- Half the housing round a rotor motor and its electronics, at the tip of a drone's arm. The other half closes on the plane through rotor axis and arm, and has an inside step along the seam, 2.7 mm deep, that starts 0.9 mm under its surface.
- Heights count from the shoulder of the rotor's hub, below. The hub is 168.6 mm across, with a lip of 157.4 mm diameter that rises 8 mm. Cooling air must leave round this lip, but rain mustn't enter.
- M4 threads face outward, square to the seam's plane, at 53 mm height, radius 72, and at 235 mm height, radius 76.
- Equipment reaches 78 mm radius up to 189 mm height, and ends at 261 mm.
- The arm, 250 mm chord and 62 mm thick, enters from 46 to 296 mm height. Cooling air enters round it.
- It flies at Mach 0.4, nose upward along the axis: 11 kPa.
- Sun, rain, -30 to 40 °C.
- 96 a year.

ASA keeps its strength and colour in sunlight. Injection moulding gives bosses, seam tongue and outer shape in one shot, which thermoforming wouldn't. At 96 a year the tool is the main cost, so the shape opens square to the seam without slides.

The wall is 2 mm. Where the seam is whole, 11 kPa from outside presses the halves together, and at 86 mm radius stresses the wall by only 0.011 × 86 / 2 = 0.5 MPa. The shell starts 4 mm above the hub's shoulder and laps its lip, 3.7 mm away, so air leaves by a bent path that rain can't follow straight. Above the equipment it closes in a long rounded nose.

Two tapered bosses reach in to the threads and take countersunk M4 screws, whose heads lie flush. A tongue 0.9 mm thick and 2.5 mm high enters the other half's step and lines up the seam. It is left out at the arm. The arm's opening is 4 mm larger than its section all round, and that slot is the air inlet.

Screws and tongue don't hold the seam shut against pressure from inside, and air that rams in at the arm can bring some. By itself, a half tube held only along its middle would then bend: the full 11 kPa would give 0.011 × 86² / (2² / 6) = 122 MPa, and ASA breaks at about 45. So once the screws are in, two turns of 25 mm glass-cloth tape bind both halves just below the arm's opening, and two more just above it. Each band bears at most 0.011 × 86 × 432 / 2 = 204 N, and one turn of such tape holds over 500 N. Above the arm the nose narrows by 5 mm in radius across the tape's width. There the tape's upper half is slit every 20 mm, so that it lies down, and the whole lower half still holds over 250 N a turn. The tape is cut to open the pod, and renewed each time.

Between the bands the edges stay free for some 260 mm, and the wall may still bend too far there. So before the first flight a taped pod, on a dummy of motor and arm, must bear 1.5 × 11 = 16.5 kPa from a bag blown up inside it. If it cracks or gapes, both halves need a 4 mm wall between the bands, which cuts the bending stress to a quarter, and the same test again. The model below has the 2 mm wall throughout. The tape goes on at assembly and isn't drawn.

The model, in CadQuery:

```python
"""Pod shell. The rotor's axis is z, the hub's shoulder lies at z = 447, and the arm comes from -x."""

import math
import cadquery as cq

ROTOR_R = 2000
CLEAR = {3: 3.4, 4: 4.5, 5: 5.5, 6: 6.6, 8: 9, 10: 11}
SINK = 2.24  # an ISO 10642 head, in diameters
LEADING_Z, CHORD, SKIN_T, SKIN_X = 743, 250, 0.5, (358, 1924)
NOSE_APEX, NOSE_BEND = 12, 16
HALF_FOIL = [(35.5, LEADING_Z - 85, 230), (23, LEADING_Z - 21, 75)]
TRAILING = (SKIN_T + 0.05, LEADING_Z - CHORD)
AIRFOIL = [TRAILING, *HALF_FOIL, (0, LEADING_Z + NOSE_APEX, NOSE_BEND), *[(-y, z, r) for y, z, r in HALF_FOIL[::-1]], (-TRAILING[0], TRAILING[1])]
POD_T, POD_Z = 2, 451  # tape round both halves, below and above the arm's opening, holds the seam shut
POD = [(84.4, POD_Z), (87, 575, 4000), (83.5, 756, 430), (50, 851, 110), (18, 883, 40), (0, 883)]
POD_INLET = 4  # a slot round the arm lets the controller's cooling air in
POD_LAP, POD_PAD_Y, POD_BOSS_D, POD_SCREW_Z, POD_SCREW_R = 2.5, 76, 10.5, (500, 682), (85.2, 84.7)
FLANGE_R = 72


def path(corners, shift=0.0):
    """Lines and arcs through the corners, moved to the left by shift.

    The first step is the start; then each line is (end,) and each arc is (crown, end).
    """
    points = [cq.Vector(*c[:2]) for c in corners]
    ways = [(b - a).normalized() for a, b in zip(points, points[1:])]
    lefts = [cq.Vector(-w.y, w.x) for w in ways]
    here = points[0] + lefts[0] * shift
    steps = [(here,)]
    for k, corner in enumerate(corners[1:-1], 1):
        turn = math.atan2(ways[k - 1].cross(ways[k]).z, ways[k - 1].dot(ways[k]))
        middle = (lefts[k - 1] + lefts[k]).normalized()
        apex = points[k] + middle * (shift / math.cos(turn / 2))
        radius = max(corner[2] - math.copysign(1, turn) * shift, 0) if len(corner) > 2 else 0
        reach = radius * math.tan(abs(turn) / 2)
        start, end = apex - ways[k - 1] * reach, apex + ways[k] * reach
        if (start - here).Length > 1e-6:
            steps.append((start,))
        if radius:
            crown = apex + middle * math.copysign(radius / math.cos(turn / 2) - radius, turn)
            steps.append((crown, end))
        here = end
    return [*steps, (points[-1] + lefts[-1] * shift,)]


def outline(plane, steps):
    """A closed wire along the steps."""
    sketch = plane.moveTo(steps[0][0].x, steps[0][0].y)
    for step in steps[1:]:
        if len(step) == 2:
            sketch = sketch.threePointArc(*step)
        else:
            sketch = sketch.lineTo(step[0].x, step[0].y)
    return sketch.close()


def wall(corners, thickness, shift=0.0):
    """The section of a sheet that lies left of a path, or right of it if the thickness is negative."""
    there, back = path(corners, shift), path(corners[::-1], -(shift + thickness))
    return outline(cq.Workplane("XZ"), there + back)


def turned(z, profile):
    """A solid of revolution about the line along y at height z, from (radius, y) points."""
    return cq.Workplane("XY", origin=(0, 0, z)).polyline(profile).close().revolve(360, (0, 0, 0), (0, 1, 0))


def countersink(y, z, size, depth):
    """Seat for an ISO 10642 head."""
    hole_r, head_r = CLEAR[size] / 2, (SINK * size + 0.1) / 2
    return turned(z, [
        (0, y - depth),
        (hole_r, y - depth),
        (hole_r, y - head_r + hole_r),
        (head_r, y),
        (head_r, y + 2),
        (0, y + 2),
    ])


def foil(grow, x):
    """The arm's section at x, grown all round, with a round trailing edge."""
    steps = path(AIRFOIL, -grow)
    tail = (cq.Vector(0, TRAILING[1] - grow - TRAILING[0]), steps[0][0])
    return outline(cq.Workplane("YZ", origin=(x, 0, 0)), [*steps, tail])


POD_BOSSES = list(zip(POD_SCREW_Z, (FLANGE_R, POD_PAD_Y), POD_SCREW_R))


def arm_window():
    return foil(POD_INLET, SKIN_X[1] - ROTOR_R + POD_INLET)


shell = wall(POD, POD_T).revolve(180, (0, 0, 0), (0, 1, 0))

# the tongue along the seam, interrupted at the arm
seam = POD[:-1] + [(-c[0], *c[1:]) for c in POD[-2::-1]]
arm_gap = cq.Workplane("XY").box(30, 2 * POD_LAP, CHORD + 2 * POD_INLET + 10).translate(
    (-ROTOR_R + SKIN_X[1], -POD_LAP, LEADING_Z - CHORD / 2)
)
tongue = wall(seam, POD_T / 2 - 0.1, POD_T / 2 + 0.1).extrude(POD_LAP).cut(arm_gap)
shell = shell.union(tongue)

for z, seat, head in POD_BOSSES:
    top = head - POD_T / 2
    boss = turned(z, [(0, seat), (POD_BOSS_D / 2, seat), (POD_BOSS_D / 2 + 0.25, top), (0, top)])
    shell = shell.union(boss).cut(countersink(head, z, 4, 20))

shell = shell.cut(arm_window().extrude(-30))

result = shell
```
